Two pairs of linear bearings, 40 mm across, sit in open bores in a saw's arm, 86 mm apart between centres, and need something to keep them in and sawdust out. 25 mm rails slide through them, and the arm's face offers a 26.7 mm radius round each bore and two M4 threads on the line between the centres, 10 mm either side of the middle. Bearing drag pulls forward with about 20 N on each side. At the end of the stroke a rubber ring, 38 mm across, lands round each rail with up to 200 N in all, leaving 5 mm between this part and the sliding bracket. The saw is built 30,000 times a year.

One plate can close both bores. I give it two round ends of 23.5 mm radius, which overlap each 40 mm bearing and take the whole rubber ring, joined by a straight middle. The rail holes are 25.8 mm, so only a 0.4 mm gap is left for dust. That gap alone doesn't keep the rails from rubbing: the screws have 0.23 mm of play in the narrow end of their holes, 10 mm from the middle, and this lets the plate turn by 1 mm at the rails. So the screws are tightened with a stepped plug in each rail hole, 25 mm across in the bearing and 25.4 mm in the cover, which leaves every rail at least 0.2 mm clear.

The screws lie near the middle, so each end hangs 33 mm past its screw. At 4 mm thick, 20 N there bends the plate with 660 N·mm, about 8 MPa across the screw hole. The landing rings press it back against the arm and bearings and hardly bend it. Pan heads stand 3.1 mm proud, inside the 5 mm left free.

Glass-filled nylon, moulded flat with its back on the parting, needs no paint and no machining.

CAD program (FreeCAD, mm):

```python
"""Bearing cover."""

from math import radians, tan

import FreeCAD as App
import Part
from FreeCAD import Vector

SIDES = (1, -1)
RAIL_X = 43
RAIL_D = 25
COVER_T = 4
COVER_HOLES = [Vector(s * 10, 0, 0) for s in SIDES]
RAILS = [Vector(s * RAIL_X, 0, 0) for s in SIDES]


def drafted_discs(points, radius, draft):
    end_radius = radius - COVER_T * tan(radians(draft))
    return [
        Part.makeCone(radius, end_radius, COVER_T, p, Vector(0, -1, 0))
        for p in points
    ]


# The outside narrows by 1.5 degrees from y = 0 to the far face
inset = COVER_T * tan(radians(1.5))
profile = Part.makePolygon([
    Vector(-RAIL_X, 0, -19),
    Vector(-RAIL_X, 0, 18),
    Vector(-RAIL_X, -COVER_T, 18 - inset),
    Vector(-RAIL_X, -COVER_T, -19 + inset),
    Vector(-RAIL_X, 0, -19),
])
web = Part.Face(profile).extrude(Vector(2 * RAIL_X, 0, 0))
cover = web.multiFuse(drafted_discs(RAILS, 23.5, 1.5)).removeSplitter()

# Cored holes, with 1 degree of draft
rail_holes = drafted_discs(RAILS, (RAIL_D + 0.8) / 2, 1)
screw_holes = drafted_discs(COVER_HOLES, 4.6 / 2, 1)

result = cover.cut(rail_holes + screw_holes).removeSplitter()
Part.show(result)
```
